Design the beam between a drone's hub hinge and its motor mount. Both ends plug into round bores of 25.1 mm that are slit and pinched shut. The inner bore is 25 mm deep and the outer one 32 mm, and their floors are 373 mm apart. In each bore a 2.5 mm pin enters level from the side, with its centre 1.6 mm from the floor. These two pins have to set the rotor upright, so the beam must follow both.

The motor's axis is 38 mm beyond the outer floor, and the rotor lifts there with up to 35 N. The beam is held by the hinge and by a 25 mm half-round saddle, 46 to 53 mm from the inner floor. Two 3.5 mm power leads and a 1.6 mm signal lead must run inside, threaded with plugs about 9 mm across. Low mass matters, and so does cost. Volume: 20 a year.

Bending is worst at the saddle's outer edge: 35 N x 358 mm = 12.5 N m. A laminate tube of 25 x 23 mm has a section modulus of 435 mm³, so the stress is 29 MPa, far below what G10 bears. Its 23 mm bore passes the leads and their plugs easily.

I choose G10 over carbon for its price. The penalty is stiffness. At 20 GPa the motor rises 5 to 6 mm at full thrust, and whether the aircraft tolerates that has to be tested. A thicker wall would help, but it adds mass at every arm.

The tube is sawn to 373 mm, so that it seats on both floors. A slot across each end, 2.6 mm wide and 4 mm deep, slides over the pin with 0.1 mm of play. Both slots are cut in one set-up, because any twist between them would tilt the rotor.

The part in CadQuery (millimetres):

```python
"""Folding arm."""

import cadquery as cq

DOWEL_CLEAR = 2.6
KEY_SLOT = 4
MOTOR_RADIUS = 480
TUBE_D, TUBE_WALL = 25, 1
PIVOT_RADIUS = 59
SOCKET_SEAT = 10
COLLAR_SEAT = -38


def tube(diameter, wall, length):
    """A plain tube, along z."""
    return (
        cq.Workplane("XY")
        .circle(diameter / 2)
        .circle(diameter / 2 - wall)
        .extrude(length)
    )


FOLDING_ARM_L = MOTOR_RADIUS + COLLAR_SEAT - PIVOT_RADIUS - SOCKET_SEAT
keyed_ends = [0, FOLDING_ARM_L]

slots = (
    cq.Workplane("XY")
    .pushPoints([(0, 0, z) for z in keyed_ends])
    .box(DOWEL_CLEAR, 2 * TUBE_D, 2 * KEY_SLOT)
)

result = tube(TUBE_D, TUBE_WALL, FOLDING_ARM_L).cut(slots)
```
